A pool robot's lid is freed by one finger, which reaches through the glossy front cover and pushes a button. This part lines that opening and hides the mechanism.

Datum: on the button's face, in the middle of its width and 12.5 above its lower edge; forward and up are positive, in mm.
- The button is 36 wide, reaches 12.5 below the datum and 30.5 above it, and moves 4.5 rearward against 12 N. It must stay free.
- The cover's outer face lies 31.3 forward at height -13.5, 27.8 at -1.5 and 21.3 at +15.5, and is nearly straight across. Its wall is 2.8, of ASA.
- The opening is centred on the datum: a trapezium about 27 high, 62 wide below and 39 above, with corners of about 8. It narrows rearward by 1° a side.
- The raw edge of the opening must not show.
- Chlorinated water, full sun.
- 20,000 a year.

The finger needs a smooth hollow, and the cover's cut edge must disappear. One cup with a rim does both. It is injection moulded in glossy ASA, which stands the sun and matches a glossy cover.

The cup follows the opening with 0.1 mm of gap and a 1.8 mm wall. It narrows by 1° a side, so it draws straight out of the mould and slides into the cover from the front. A 2 mm rim follows the cover's face and overlaps the opening's edge by about 2.9 mm all round. That overlap hides the edge and gives a face for an ultrasonic weld, so no screw shows. A plain back would weld poorly, since the energy would spread over the whole 2.9 mm of overlap. So the rim's back has an energy director, a pointed ridge 0.4 mm high and 0.8 mm wide that runs all round in the middle of the overlap. It melts first, and lets the rim down onto the cover.

The floor is 2 mm thick and ends 0.3 mm in front of the button. Its window, 30 x 15 mm with 5 mm corners, lets a fingertip follow the button through its 4.5 mm. The button is wider than the window, so the gap round it stays covered.

CAD program (CadQuery, mm):

```python
"""Hook pocket, drawn in the robot's axes: x runs rearward, y across, z up. The brief's datum lies at (-155.7, 0, 212.5)."""

import math
import cadquery as cq

COVER = [(-28, 275.6, 0, 128, 4.8, 134, 10), (-56, 276, 0.5, 128, 4.8, 134, 10), (-84, 275.4, 3, 128, 5, 135, 9.5), (-112, 273, 10, 130, 5.4, 138.5, 9.5),
         (-140, 265.5, 26, 136, 8.5, 146, 15.5), (-162, 250.5, 47, 143, 11.5, 151.5, 21.5), (-177, 228, 64, 147, 12, 155, 25), (-183.5, 211, 72, 146, 10, 156.5, 24),
         (-187, 199, 75, 142, 8, 157, 20), (-189, 192, 77, 136, 5.5, 157, 17)]
COVER_HEM = (-182, 178, 77, 122, 4.3, 157, 12)  # the bevel runs on under the lower edge
HOOK_Z, HOOK_HALF, HOOK_R, HOOK_RIM, HOOK_BACK = (201, 224), (28, 18.5), 6, 4.5, -158  # the pocket for the finger that frees the lid
BUTTON = (30, 15)
WELD_RIDGE = (0.4, 0.8)  # height and width of the energy director, which melts into the cover


def eased(rows, count, by=4):
    """Rows on curves through the given ones that never overshoot them, evenly spaced by their first columns."""
    steps = [math.dist(a[:by], b[:by]) for a, b in zip(rows, rows[1:])]
    rates = [[(v - u) / h for u, v in zip(a, b)] for a, b, h in zip(rows, rows[1:], steps)]
    slopes = [rates[0], *([2 * p * q / (p + q) if p * q > 0 else 0 for p, q in zip(a, b)] for a, b in zip(rates, rates[1:])), rates[-1]]
    out = []
    for i in range(count):
        s, k = i * sum(steps) / (count - 1), 0
        while k < len(steps) - 1 and s > steps[k]:
            s, k = s - steps[k], k + 1
        t, h = s / steps[k], steps[k]
        out.append([(1 + 2 * t) * (1 - t) ** 2 * a + t * (1 - t) ** 2 * h * p + t * t * (3 - 2 * t) * b + t * t * (t - 1) * h * q
                    for a, b, p, q in zip(rows[k], rows[k + 1], slopes[k], slopes[k + 1])])
    return out


def cover_section(x, z, lean, crease, crease_drop, edge, edge_drop, inset):
    """Across the front cover: a crowned field between two bevels, which run on past the edge."""
    bevel, field = (edge_drop - crease_drop) / (edge - crease), 2 * crease_drop / crease
    shift = inset * (math.hypot(1, bevel) - math.hypot(1, field)) / (bevel - field)
    knee = (crease - shift, -crease_drop - inset * math.hypot(1, field) + shift * field)
    tip = (edge + 5 + inset / 4, knee[1] - bevel * (edge + 5 + inset / 4 - knee[0]))
    angle = math.radians(lean)
    plane = cq.Plane(origin=(x, 0, z), xDir=(0, 1, 0), normal=(math.cos(angle), 0, math.sin(angle)))
    return (
        cq.Workplane(plane)
        .moveTo(-knee[0], knee[1])
        .threePointArc((0, -inset), knee)
        .lineTo(*tip)
        .lineTo(tip[0], -48 - inset / 2)
        .lineTo(-tip[0], -48 - inset / 2)
        .lineTo(-tip[0], tip[1])
        .close()
        .val()
    )


def cover_skin(inset=0):
    field = cq.Solid.makeLoft([cover_section(*row, inset) for row in eased(COVER, 26, 3)])
    hem = cq.Solid.makeLoft([cover_section(*row, inset) for row in (COVER[-1], COVER_HEM)], True)
    return cq.Workplane(obj=field.fuse(hem))


def hook_outline(grow):
    corners = [(s * HOOK_HALF[k], HOOK_Z[k], 0) for s, k in ((-1, 0), (1, 0), (1, 1), (-1, 1))]
    wire = cq.Wire.makePolygon(corners, close=True)
    return wire.fillet2D(HOOK_R, wire.Vertices()).offset2D(grow, "intersection")[0]


def hook_cup(grow, back):
    """The pocket's shape, which narrows toward its back."""
    cup = cq.Solid.extrudeLinear(hook_outline(grow), [], cq.Vector(0, 0, back + 200), 1)
    return cq.Workplane(obj=cup.moved(cq.Location(cq.Plane.named("YZ", (-200, 0, 0)))))


def weld_ridge(skin):
    """A pointed ridge on the rim's back, midway between the edge of the cover's opening, at 2.2, and the rim's own; its root lies in the rim."""
    high, wide = WELD_RIDGE
    face = hook_cup((2.2 + HOOK_RIM + 0.6) / 2, HOOK_BACK).intersect(skin).faces("<X").val()
    path = face.outerWire()

    def section(t):
        at = path.positionAt(t % 1)
        way = path.positionAt((t + 0.001) % 1) - path.positionAt((t - 0.001) % 1)
        plane = cq.Plane(origin=at, xDir=face.normalAt(at), normal=way)
        return cq.Wire.makePolygon([(-high, 0, 0), (high, -wide, 0), (high, wide, 0)], close=True).moved(cq.Location(plane))

    return cq.Workplane().newObject([cq.Solid.makeLoft([section((8 * k + i) / 64) for i in range(9)]) for k in range(8)])


skin = cover_skin()
window = (  # over the latch's button
    cq.Workplane("YZ", origin=(HOOK_BACK, 0, sum(HOOK_Z) / 2))
    .rect(*BUTTON)
    .extrude(2)
    .edges("|X")
    .fillet(5)
)

pocket = (
    cover_skin(-2)
    .cut(skin)
    .intersect(hook_cup(HOOK_RIM + 0.6, HOOK_BACK))
    .union(hook_cup(2.1, HOOK_BACK + 2).intersect(cover_skin(-1)))
    .cut(hook_cup(0.3, HOOK_BACK))
    .cut(window)
    .union(weld_ridge(skin))
)

result = pocket
```
